The electronics of a benchtop robot should come out at the rear in one piece. Design the carrier. Datum: bench level, middle of the footprint, y to the rear.

It slides on a floor at z 18.9 between frame bars at x ±194. A motor hangs down to z 30.7 over x 15 to 72, y 177 to 235, so whatever passes there stays below it. The rear panel's inner face is at y 248.5, with M4 screws at x -160, 40 and 165, z 38. A fan on the panel begins at z 46.

On it go a 120 x 200 board centred at x -120, y 120; three boards of 60 x 70 at x -23, y 48, 121 and 194; and a supply of 97 x 159 at x 132, y 122, held by two M3 screws from below, 39 mm before and behind its middle. Boards stand on posts 8 mm long: six under the large one, at x ±55 and y -95, 0 and 95 from its middle, and four under each small one, at x ±25.5 and y ±30.5 from its middle. It also needs an earth stud. The load is under 2 kg. 400 a year.

Floor and motor leave 11.8 mm of height, so the carrier is a low table of 1.21 mm sheet with its top at z 29, which passes under the motor with 1.7 mm to spare. Two legs, bent down along the sides, slide on the floor and give room beneath for the supply's screw heads. The strip under the motor's path carries no board.

It is 378 mm wide, 5 mm clear of each frame bar, and starts at y 4.

At the rear the sheet turns up into a lip that lies against the panel and ends at z 45, 1 mm under the fan. Three holes in it take pressed-in M4 nuts, so the panel is screwed on from outside and pulls the tray with it. Further holes take pressed-in posts for the boards and the earth stud.

Galvanised steel, laser-cut and bent, needs no paint, so posts and stud make earth contact directly.

The model, in build123d:

```python
"""Controller tray."""

from collections import namedtuple
from functools import cache
from build123d import *

UP = (0, 0, 1)
DOWN = (0, 0, -1)
RIGHT = (1, 0, 0)
BACK = (0, 1, 0)
SIDES = (-1, 1)
PITCH = {3: 0.5, 4: 0.7, 5: 0.8, 6: 1.0}
CLEARANCE = {3: 3.4, 4: 4.5, 5: 5.5, 6: 6.6}
COUNTERBORE = {3: 6.2, 4: 7.8, 5: 9.5, 6: 11}
CLINCH = {3: (4.2, 6.3, 1.5), 4: (5.4, 7.9, 2)}  # self-clinching nuts: shank, across, high
DRILL_POINT = 0.3  # of the diameter
LEAD_IN = 0.3
Bore = namedtuple("Bore", "kind d depth blind head sink", defaults=(False, 0, 0))


def plain(d, depth):
    return Bore("drill", d, depth)


def clear(m, depth, sink=0):
    """A clearance hole for a metric screw, counterbored sink deep."""
    return Bore("drill", CLEARANCE[m], depth, False, COUNTERBORE[m] if sink else 0, sink)


def pilot(bore):
    """Diameter and depth of the drill that goes before a tap or reamer."""
    if bore.kind == "tap":
        return round(bore.d - PITCH[bore.d], 1), bore.depth + 2 * PITCH[bore.d]
    return round(bore.d - 0.2, 1), bore.depth + 0.5


def carried(place, points):
    return [tuple(round(v, 4) for v in (place * Pos(*p)).position) for p in points]


def moved(points, way, by):
    return [tuple(a + by * b for a, b in zip(p, way)) for p in points]


def spots(points, facing, lift=0):
    """Places on a face that looks along facing, lift above it."""
    return [Plane(p, z_dir=facing).location for p in moved(points, facing, lift)]


BASE_BACK = 250
BASE_UNDER = 17
SHELL_T = 1.9
FLOOR_TOP = BASE_UNDER + SHELL_T
PANEL_T = 1.52
PANEL_Y = BASE_BACK - PANEL_T
STANDOFF_D = 4.2
STANDOFF_L = 8
MAIN_MOUNTS = [(s * 55, y, 0) for s in SIDES for y in (-95, 0, 95)]
DRIVE_MOUNTS = [(a * 25.5, b * 30.5, 0) for a in SIDES for b in SIDES]
TRAY_T, TRAY_W, TRAY_FRONT, TRAY_TOP, TRAY_LIP, TRAY_LEGS = 1.21, 378, 4, 29, 45, 240
TRAY_UNDER = TRAY_TOP - TRAY_T
BOARD_Z = TRAY_UNDER + STANDOFF_L
MAIN = Pos(-120, 120, BOARD_Z)
DRIVES = {axis: Pos(-23, y, BOARD_Z) for axis, y in zip("YXZ", (48, 121, 194))}
BOARD_MOUNTS = carried(MAIN, MAIN_MOUNTS) + [p for place in DRIVES.values() for p in carried(place, DRIVE_MOUNTS)]
SUPPLY = Pos(132, 122, TRAY_TOP)
SUPPLY_SCREWS = [(0, s * 39, 0) for s in SIDES]
TRAY_STUD = (100, 226, TRAY_UNDER)
TRAY_SCREWS = [(x, PANEL_Y, 38) for x in (-160, 40, 165)]
TRAY_HOLES = [
    (moved(BOARD_MOUNTS, DOWN, STANDOFF_L), DOWN, plain(STANDOFF_D, TRAY_T)),
    (carried(SUPPLY, SUPPLY_SCREWS), UP, clear(3, TRAY_T)),
    ([TRAY_STUD], DOWN, plain(4, TRAY_T)),
    (TRAY_SCREWS, BACK, plain(CLINCH[4][0], TRAY_T)),
]


def prism(sketch, axis, start, end, mode=Mode.ADD):
    """Extrudes a sketch along x (drawn in y, z), along y (in x, z) or along z (in x, y)."""
    plane, way = {"x": (Plane.YZ.offset(start), RIGHT), "y": (Plane.XZ.offset(-start), BACK), "z": (Plane.XY.offset(start), UP)}[axis]
    extrude(plane * sketch, amount=end - start, dir=way, mode=mode)


def outline(*corners):
    with BuildSketch() as sketch:
        Polygon(*corners, align=None)
    return sketch.sketch


def turned(*profile, mode=Mode.ADD):
    """Revolves corners (radius, z) about z."""
    revolve(Plane.XZ * outline(*profile), axis=Axis.Z, mode=mode)


def folded(t, inside_r, *middle):
    """The section of a bent sheet, from the corners of its middle line."""
    with BuildSketch() as sketch:
        with BuildLine():
            FilletPolyline(*middle, radius=inside_r + t / 2)
        trace(line_width=t)
    return sketch.sketch


@cache
def cutter(bore):
    """The room of one hole, from z = 0 down."""
    r, bottom = bore.d / 2, -bore.depth
    if bore.sink:
        mouth = [(bore.head / 2, 0), (bore.head / 2, -bore.sink), (r, -bore.sink)]
    elif bore.head:
        mouth = [(bore.head / 2, 0), (r, r - bore.head / 2)]
    else:
        mouth = [(r + LEAD_IN, 0), (r, -LEAD_IN)] if bore.kind == "ream" else [(r, 0)]
    floor = [(0, bottom)]
    if bore.blind:
        d, depth = pilot(bore)
        floor = [(d / 2, bottom), (d / 2, -depth), (0, -depth - DRILL_POINT * d)]
    with BuildPart() as room:
        turned((0, 0), *mouth, (r, bottom), *floor)
    return room.part


def drill(table):
    """Cuts a hole table: rows of points, the way their face looks, and the bore."""
    for points, facing, bore in table:
        room = cutter(bore)
        with Locations(*spots(points, facing)):
            add(room, mode=Mode.SUBTRACT)


x, z, y = (TRAY_W - TRAY_T) / 2, TRAY_TOP - TRAY_T / 2, PANEL_Y - TRAY_T / 2
lip = TRAY_W / 2 - 2 * TRAY_T
with BuildPart() as tray:
    prism(folded(TRAY_T, TRAY_T, (-x, FLOOR_TOP), (-x, z), (x, z), (x, FLOOR_TOP)), "y", TRAY_FRONT, TRAY_LEGS)
    prism(folded(TRAY_T, TRAY_T, (TRAY_LEGS, z), (y, z), (y, TRAY_LIP)), "x", 4 - lip, lip - 4)
    drill(TRAY_HOLES)

result = tray.part
```
